At the end of a robot's wrist, one part must carry the bearing of the rotating tool flange and close the wrist. Its joint face against the wrist is the datum. There the wrist offers four M3 threads at (±40, ±21) mm and holes for two 3 mm dowels at (±42, 0); its foot is about 98 by 69 mm. A crossed-roller ring of 55 mm outside diameter lies 4.5 to 14.5 mm out from the datum, and a 52 mm lip seal, 5 mm wide, from 15 to 20 mm. The flange's land is 40 mm in diameter and its face is 27 mm out. From the wrist's side a gear housing with a 55 mm spigot reaches in by 4.3 mm and is held by six M3 on a 62 mm circle, at 0° and ±18° on both ends of the long axis. A shim of about 0.2 mm, picked to measure, lies between this spigot and the roller ring, so that the housing clamps the ring. Loads reach 5.8 N m of tilt and 18 N m of gear torque. The part is exposed to knocks and cleaning. 100 a year.

Since the part stays bare and is handled at every tool change, it is 303 stainless steel. Its bores and round spigot are turned in line, and the plate's outline is then milled.

The plate is 3.5 mm thick and follows the wrist's foot, 0.5 mm inside its edge but flush at the side flats. The spigot is 68 mm in diameter and ends 21 mm out, so 6 mm of the flange stands free for the tool.

One 55 mm bore takes both the roller ring and the gear housing, which centres the gear on the bearing. The step down to 52 mm is the ring's ledge, and the seal sits behind it. A 44 mm mouth leaves a 1 mm lip under the seal and 2 mm of air round the flange.

The six M3 threads are 9 mm deep, with 1.5 mm of wall outside them. Torque puts 18 / 0.045 / 4 = 100 N on each wrist screw, which friction carries. The dowels are pressed in here and set the position.

Bare metal faces would let cleaning water creep past the plate into the wrist, so the joint is sealed with neutral-cure silicone, which doesn't attack the aluminium. A 1 mm bead is laid on the joint face all round the gear housing, 2 mm clear of it. That is inside the wrist screws and dowels, since water can also come in by the screws' holes. The screws are tightened while the bead is wet, so that metal still meets metal at the datum. Whenever the wrist is opened here, both faces are cleaned and a new bead is laid.

CAD program (OpenSCAD, mm):

```openscad
// Roll nose. The joint face against the wrist lies at z = -58, and outward is -z.

$fn = 192;
eps = 0.01;

LEAD = 0.5;  // lead-in chamfer
PRESS = 0.02;
ROLL_RING = [30, 55, 10];
ROLL_SEAL = [40, 52, 5];
WRIST_LOW = -58;
WRIST_SIDE = 33;
WRIST_FOOT = [49, 30];  // half length, half of the side flat
WRIST_FRONT = 21;
WRIST_DRAFT = 0.5;
WRIST_EDGE_R = 10;
SIDE_PAD = [30, 34.5, -36, 5.5];  // raised flat on each side of the foot: half length, side, top, run of its sloping edges
NOSE_D = 68;
NOSE_LOW = -79;
NOSE_EDGE = 1;
NOSE_PLATE_T = 3.5;
NOSE_SCREWS = [for (x = [-40, 40], y = [-21, 21]) [x, y]];
NOSE_DOWELS = [[-42, 0], [42, 0]];
ROLL_SEAL_Z = -78;
ROLL_RING_Z = -72.5;
NOSE_MOUTH = 44;
CARTRIDGE_PCD = 62;
CARTRIDGE_ANGLES = [-18, 0, 18, 162, 180, 198];
SEAL_LEAD = 0.3;
TAP_D = 3;
TAP_PITCH = 0.5;
TAP_DEPTH = 9;
SCREW_HOLE_D = 3.4;
DOWEL_D = 3;

// A closed convex outline from its first quarter.
module mirrored() {
    hull()
        for (x = [0, 1], y = [0, 1])
            mirror([x, 0]) mirror([0, y]) children();
}

module wrist_outline(inset = 0) {
    long = WRIST_FOOT[0];
    flat = WRIST_FOOT[1];
    tip = long + WRIST_DRAFT - inset;
    r = WRIST_EDGE_R - inset;
    hull() {
        offset(r = r) offset(delta = -r)
            mirrored() polygon([
                [0, 0],
                [tip, 0],
                [long - inset, WRIST_FRONT - 0.55 * inset],
                [flat - 0.3 * inset, WRIST_SIDE - inset]
            ]);
        // the draft's ridge at each end stays sharp
        mirrored() polygon([[0, 0], [tip, 0], [0, 1]]);
    }
}

module nose_outline() {
    half = SIDE_PAD[0];
    face = SIDE_PAD[1];
    run = SIDE_PAD[3];
    wrist_outline(LEAD);
    mirrored() polygon([[0, 0], [half + run - LEAD, face - run], [half - LEAD, face]]);
}

NOSE_PLATE_LOW = WRIST_LOW - NOSE_PLATE_T;

module nose_body() {
    rotate_extrude()
        polygon([
            [0, NOSE_LOW],
            [NOSE_D / 2 - NOSE_EDGE, NOSE_LOW],
            [NOSE_D / 2, NOSE_LOW + NOSE_EDGE],
            [NOSE_D / 2, NOSE_PLATE_LOW + eps],
            [0, NOSE_PLATE_LOW + eps]
        ]);
    // a bead of silicone seals its joint face, which needs no groove
    translate([0, 0, NOSE_PLATE_LOW])
        linear_extrude(NOSE_PLATE_T) nose_outline();
}

// Seats of the roll ring and its seal, and the mouth below them.
module roll_bore() {
    ring = ROLL_RING[1] / 2;
    seal = ROLL_SEAL[1] / 2;
    rotate_extrude()
        polygon([
            [0, NOSE_LOW - eps],
            [NOSE_MOUTH / 2, NOSE_LOW - eps],
            [NOSE_MOUTH / 2, ROLL_SEAL_Z],
            [seal, ROLL_SEAL_Z],
            [seal, ROLL_RING_Z - SEAL_LEAD],
            [seal + SEAL_LEAD, ROLL_RING_Z],
            [ring, ROLL_RING_Z],
            [ring, WRIST_LOW - LEAD],
            [ring + LEAD, WRIST_LOW],
            [ring + LEAD, WRIST_LOW + eps],
            [0, WRIST_LOW + eps]
        ]);
}

// A hole down from the joint face.
module hole(d, depth) {
    translate([0, 0, WRIST_LOW - depth])
        cylinder(d = d, h = depth + eps);
}

difference() {
    nose_body();
    roll_bore();
    for (a = CARTRIDGE_ANGLES)
        rotate([0, 0, a]) translate([CARTRIDGE_PCD / 2, 0, 0]) {
            hole(TAP_D, TAP_DEPTH);
            hole(TAP_D - TAP_PITCH, TAP_DEPTH + 3 * TAP_PITCH);
        }
    for (p = NOSE_SCREWS)
        translate(p) hole(SCREW_HOLE_D, NOSE_PLATE_T + eps);
    for (p = NOSE_DOWELS)
        translate(p) hole(DOWEL_D - PRESS, NOSE_PLATE_T + eps);
}
```
